This is the left half of a sealed, egg-shaped float that keeps a pool cleaner upright; the whole float should displace at least 60 cm³. Measured from the joint plane, the right half offers a socket 3.2 mm deep that runs 2.2 mm inside the egg's outline, and the two must stay watertight for life in chlorinated water and sun. The finished float is pushed sideways into a hoop 15 mm wide, centred on the joint, whose opening is about 79 by 40 mm with 0.35 mm of play; four beads in it, centred on the joint and 2.6 mm wide at the egg's outline, reach 0.5 mm inside that outline and hold the float there. The yearly need is 30,000.

A float that leaks is useless, so the joint decides the part. Both halves are PP, which a shear joint welds tightly by ultrasound. It must be a UV-stabilised grade, for plain PP turns brittle in the sun and cracks. This half carries a tongue 2.8 mm long. Its root is 0.35 mm larger all round than the socket and melts over 1.8 mm of depth, while its slimmer tip pilots it in first.

The rim is thickened to 3.8 mm behind the tongue to stand the weld. The crown is 2 mm. Next to the joint the outside steps in by 0.6 mm for 1.5 mm, which makes half of the waist that the hoop's beads snap into.

The half is 20.5 mm deep. With an outline of about 2,200 mm² and a mean depth of 15.6 mm, it displaces 34 cm³, or 68 cm³ for the pair. The bowl shape leaves a plain two-plate mould, gated at the nose, where the hoop hides the mark.

The part in FreeCAD (millimetres):

```python
"""Float left. The half with the tongue; the two halves are welded into a sealed egg."""

import math
import FreeCAD as App
import Part
from FreeCAD import Vector

EGG = [(-54, 191), (-44, 198), (-21, 197), (0.5, 190.5), (15.5, 181.5), (23.5, 170.5), (18, 163.3), (4.5, 160.2), (-17, 160.3), (-36, 164.5), (-51, 176)]  # x, z
EGG_AT, EGG_HALF, EGG_WALL, EGG_GROOVE = (-18, 179), 20.5, 2, 0.6
EGG_RIM, WELD_DEPTH, WELD_SHEAR, WELD_LEAD = 3.8, 1.8, 0.35, 1  # the rim is thickened for a shear weld


def curve(points, y=0):
    spline = Part.BSplineCurve()
    spline.interpolate(Points=[Vector(x, y, z) for x, z in points], PeriodicFlag=True)
    return spline.toShape()


def beside(points, by, count):
    """Points on a curve that runs parallel to the one through the given points, on its right."""
    edge = curve(points)
    length = edge.Length
    moved = []
    for k in range(count):
        t = edge.getParameterByLength(length * k / count)
        at, along = edge.valueAt(t), edge.tangentAt(t)
        moved.append((at.x + by * along.z, at.z - by * along.x))
    return moved


def grown(points, by):
    """A closed outline, moved outward."""
    area = sum(a[0] * b[1] - a[1] * b[0] for a, b in zip(points, points[1:] + points[:1]))
    return beside(points, by if area > 0 else -by, count=44)


def outline(points, y):
    return Part.Wire([curve(points, y)])


def loft(sections, ruled=False):
    return Part.makeLoft(sections, True, ruled, False, 8)


def egg_sections(rim, crown, start):
    """Outlines of one half of the float, from y = -start to its crown, less a wall at the rim and at the crown."""
    base, sections = grown(EGG, -rim), []
    for k in range(10):
        t = math.radians(87) * k / 9
        rise = math.sin(t) ** 0.85
        size = math.cos(t) ** 0.68 - 0.02 * rise * math.cos(t)
        sections.append(outline([(EGG_AT[0] + size * (x - EGG_AT[0]), EGG_AT[1] + size * (z - EGG_AT[1])) for x, z in base],
                                -(start + (EGG_HALF - crown - start) * rise)))
    return sections


def egg_slab(grow, y0, y1):
    return Part.Face(outline(grown(EGG, grow), y0)).extrude(Vector(0, y1 - y0, 0))


EGG_JOINT, TONGUE_L = -(EGG_GROOVE + EGG_RIM) / 2, WELD_DEPTH + WELD_LEAD

egg = loft(egg_sections(0, 0, 1.5))
waist = egg_slab(-EGG_GROOVE, 0, -1.5)  # the waist that the hoop's beads snap into
# the tongue: its tip pilots, and its root is larger than the socket by what the weld melts
steps = ((0, WELD_SHEAR), (WELD_DEPTH - 0.2, WELD_SHEAR), (WELD_DEPTH, -0.03), (TONGUE_L, -0.1))
tongue = loft([outline(grown(EGG, EGG_JOINT + out), y) for y, out in steps], ruled=True)
float_outside = egg.fuse(waist).fuse(tongue)

floor = 1.4
float_room = loft(egg_sections(EGG_RIM, EGG_WALL, floor)).fuse(
    loft([outline(grown(EGG, 0.1 - EGG_RIM), -floor), outline(grown(EGG, 0.2 - EGG_RIM), TONGUE_L + 0.4)]))

result = float_outside.cut(float_room)
Part.show(result)
```
